Please draw the roller for the front caster of a robot vacuum.

It turns on a fixed steel pin, 3 mm in diameter and 32 long, whose axis is 13 mm above the floor. The fork that holds the pin leaves a slot at least 22.2 wide for the roller. The roller carries 10 N at 0.3 m/s, on tiles and wood, and is pushed against 10 mm sills with about 20 N. It meets water from the mop, grit and hair, and gets no oil. The caster swivels all the time as the robot turns, and must not mark the floor. Yearly need: 100,000.

With the pin 13 mm up, the diameter is 26. I mould the roller in PA6, which runs dry on a steel pin and wears slowly in grit.

It is a barrel: 26 in the middle and 18 at the ends. Only a narrow band touches the floor, so the roller scrubs little when the caster swivels, and no sharp edge can mark the floor. The shape also suits the mould. It is widest at mid-length, where the halves part, so each half draws off freely.

The width of 21.6 leaves at least 0.3 a side in the slot. The bore is 3.1 in the middle and opens slightly toward both ends, as the core pins need draft. A ring 9.4 deep is sunk into each end face, which leaves only a small hub round the pin and a thin rim to rub on the fork. Between the two rings stands a web 2.8 thick. The rim is 0.8 thick at its ends, but nearly 5 at the web. That means a slow cycle and perhaps a void there, which doesn't matter at these loads.

The model, in CadQuery:

```python
"""Caster roller. z runs along its axis from mid-length, toward the robot's left; in the robot the axis lies level, 13 above the floor."""

import math
import cadquery as cq

DRAFT = 1.0
LEAST_DRAFT = 0.6
LEAD_IN = 0.3
SIDES = (1, -1)  # left, right
CASTER_D = 26
CASTER_END_D = 18
CASTER_W = 21.6
CASTER_PIN = (3, 32)


def lean(height, draft=LEAST_DRAFT):
    return height * math.tan(math.radians(draft))


def turned(profile):
    """A profile of (radius, z), revolved about the z axis."""
    return cq.Workplane("XZ").polyline(profile).close().revolve(360, (0, 0, 0), (0, 1, 0))


def pocket(outside, inside, z0, z1, draft=DRAFT):
    """A ring-shaped pocket from z0 to z1; it narrows on the way by the draft."""
    slope = lean(abs(z1 - z0), draft)
    return turned([
        (inside / 2, z0),
        (outside / 2, z0),
        (outside / 2 - slope, z1),
        (inside / 2 + slope, z1),
    ])


def bore(d, z0, z1):
    """A cored hole from z0 to z1, with draft and a lead-in at z0."""
    way = math.copysign(LEAD_IN, z1 - z0)
    mouth = d / 2 + lean(abs(z1 - z0))
    return turned([(0, z0), (mouth + LEAD_IN, z0), (mouth, z0 + way), (d / 2, z1), (0, z1)])


def barrel(d, end_d, width):
    return (
        cq.Workplane("XZ")
        .moveTo(0, -width / 2)
        .lineTo(end_d / 2, -width / 2)
        .threePointArc((d / 2, 0), (end_d / 2, width / 2))
        .lineTo(0, width / 2)
        .close()
        .revolve(360, (0, 0, 0), (0, 1, 0))
    )


roller = barrel(CASTER_D, CASTER_END_D, CASTER_W)
for s in SIDES:
    roller = roller.cut(pocket(CASTER_END_D - 1.6, 7.4, s * CASTER_W / 2, 1.4 * s))
    roller = roller.cut(bore(CASTER_PIN[0] + 0.1, s * CASTER_W / 2, 0))

result = roller
```
